Please design the lug that takes a lift cylinder's push into the body of an AGV. Two of them form a fork round the cylinder's eye.

The lug stands on the upright face of a steel box, 190 mm high from floor underside to roof top. The 45 mm pin lies 55 mm out from that face and 39 mm below the roof's top. A keeper plate holds the pin with two M8 screws, 44 mm apart upright, on a line 29.5 mm from the pin's axis toward the box.

The cylinder pushes toward the box, 12° to 42° upward, with 180 kN in service and 275 kN when its relief valve opens. The fork shares this equally. Other lugs on the same box are bored with a 30 mm bar, which passes 120 mm straight below your pin and parallel to it. Nothing may stand above the roof. Forty a year.

At the relief valve's limit one lug carries 137.5 kN. A 45 mm pin in 20 mm plate then bears at 137,500/900 = 153 MPa, which S355 takes. I laser-cut the lug from 20 mm plate and weld it to the box.

The push has to reach the box's roof and floor, because the thin wall between them would bend. The foot is therefore the full 190 mm high. Its top edge is level with the roof's, so the lug bears on the whole thickness of the roof.

Below the eye the lug narrows along a slope down to the floor. The slope passes 17.4 mm from the axis of the boring bar, which leaves 2.4 mm beside a 30 mm bar. A fuller lug would block it.

The eye is cut undersize and bored to 45 mm after welding. The two M8 threads for the keeper follow from that bore.

CAD program (build123d, mm):

```python
"""Rod lug, drawn upside down from the pin's axis: +y is down, and the box's face is at x = -55. Its top is flush with the roof, and bears on the whole of its edge. Its slope clears the bar that bores the lower pins' lugs."""

from build123d import *

LIFT = 300
ROOF_Z = 509
ROOF_T = 10
LINK_GAP = 120
EYE_R = 36
LUG_T = 20
LUG_REACH = 55
LUG_R = 26
KEEPER = (25, 64, 6)
KEEPER_PITCH = 44
KEEPER_SINK = 6
KEEPER_PLAY = 0.5
PIVOT_Z = 60
RAM_PIN_D = 45


def shifted(points, du, dv=0):
    return [(u + du, v + dv) for u, v in points]


def outline(*corners, mode=Mode.ADD):
    Polygon(*corners, align=None, mode=mode)


def through(d, points):
    with Locations(*points):
        Hole(d / 2)


def tapped(thread, points):
    through(thread, points)


KEEPER_HOLES = [(0, s * KEEPER_PITCH / 2) for s in (1, -1)]


def keeper_x(d):
    """The middle of the keeper of a pin of this diameter, toward the lug's foot."""
    return KEEPER_SINK - d / 2 - KEEPER_PLAY - KEEPER[0] / 2


eyes = [(0, 0)]
d = RAM_PIN_D
low = PIVOT_Z + LIFT + LINK_GAP - ROOF_Z - ROOF_T
high = 151
knee = 42

bottom, top = min(eyes[-1][1] - EYE_R, low), eyes[0][1] + EYE_R
with BuildPart() as p:
    with BuildSketch() as plan:
        outline((-LUG_REACH, low), (-35, bottom), (EYE_R, bottom), (EYE_R, top), (-knee, max(top, high)), (-LUG_REACH, high))
        fillet(plan.vertices().group_by(Axis.X)[-1], LUG_R)
    extrude(amount=LUG_T)
    through(d, eyes)
    tapped(8, [q for _, y in eyes for q in shifted(KEEPER_HOLES, keeper_x(d), y)])  # from the finished bore, through both lugs of a fork

result = p.part
```
